Four of these carry a 68 kg drone on its landing gear; we build 1200 a year. Measure from the corner where the part's two axes meet, at the foot.

- One axis runs level into a skid, a tube with a 22.2 mm bore. A cross screw M4 sits 133 mm from the corner.
- The other rises at 72.5 degrees to the first and ends 491 mm from the corner, on a plug turned to suit. Its M4 cross screw is 469 mm from the corner.
- Both screws stand square to the plane of the two axes.
- A clamp of 22.1 mm bore grips the rising part 246 mm from the corner.
- Rubber is moulded round the foot afterwards.
- Worst landing: all 667 N on one foot, upward, with the upper end at most 161 mm to the side.
- Wet grass, mud, knocks.

Skid and clamp set the outside at 22 mm, so strength is a matter of wall and alloy. The worst landing bends the upper end with 667 x 0.161 = 107 N m. A 2 mm wall has a section modulus of 577 mm³, which gives 186 MPa. 6061-T6 yields at about 240 MPa, so one piece of bent tube is enough, with no welded joint at the foot.

The bend has a centre-line radius of 50 mm. Its outer skin stretches by about 11 / 50 = 22 %, too much for the hardened alloy, so the tube is bent soft and heat-treated to T6 afterwards. The radius leaves a straight end of 96 mm, whose tip slides into the skid and ends 31 mm past the cross screw.

Both 4.5 mm holes are drilled after bending, so their direction follows the real plane of the bend. Black anodising protects the surface.

CAD program (OpenSCAD, mm):

```openscad
// Leg.

$fn = 180;

eps = 0.01;
CLEAR = 4.5;  // M4, ISO 273 medium
ARM_Z = 517;
BEAM_H = 50;
SKID_Z = 20;
SKID_CORNER = 299;
LEAN = 8;
RAKE = 17.5;
LEG_D = 22;
LEG_WALL = 2;
LEG_BEND = 50;
LEG_FROM = 135;
COLLAR_Y = 166;
PLUG_HEAD = 9;
PLUG_SCREW = 22;
LEG_WAY = [-sin(LEAN) * cos(RAKE), -sin(RAKE), cos(LEAN) * cos(RAKE)];  // up the right rear leg
LEG_REACH = (ARM_Z - BEAM_H / 2 - SKID_Z) / LEG_WAY.z;

UP_LEG = [-sin(RAKE), cos(RAKE), 0];  // a leg lies in its own xy plane, its foot along -x from the corner at the origin
BEND_REACH = LEG_BEND * tan((90 + RAKE) / 2);
LEG_HOLES = [[COLLAR_Y - SKID_CORNER, 0, 0], UP_LEG * (LEG_REACH - PLUG_HEAD - PLUG_SCREW)];

// A round bar along x, from one x to another
module bar(d, from, to) {
    translate([from, 0, 0])
        rotate([90, 0, 90])
            cylinder(d = d, h = to - from);
}

module bent_bar(d, back, up) {
    bar(d, -back, -BEND_REACH + eps);
    translate([-BEND_REACH, LEG_BEND, 0])
        rotate([0, 0, -90])
            rotate_extrude(angle = 90 + RAKE)
                translate([LEG_BEND, 0])
                    circle(d = d);
    rotate([0, 0, 90 + RAKE])
        bar(d, BEND_REACH - eps, up);
}

module bent(d, bore, back, up) {
    difference() {
        bent_bar(d, back, up);
        bent_bar(bore, back + eps, up + eps);
    }
}

module leg() {
    difference() {
        bent(LEG_D, LEG_D - 2 * LEG_WALL, SKID_CORNER - LEG_FROM, LEG_REACH - PLUG_HEAD);
        for (p = LEG_HOLES)
            translate(p)
                cylinder(d = CLEAR, h = LEG_D + 2, center = true);
    }
}

leg();
```
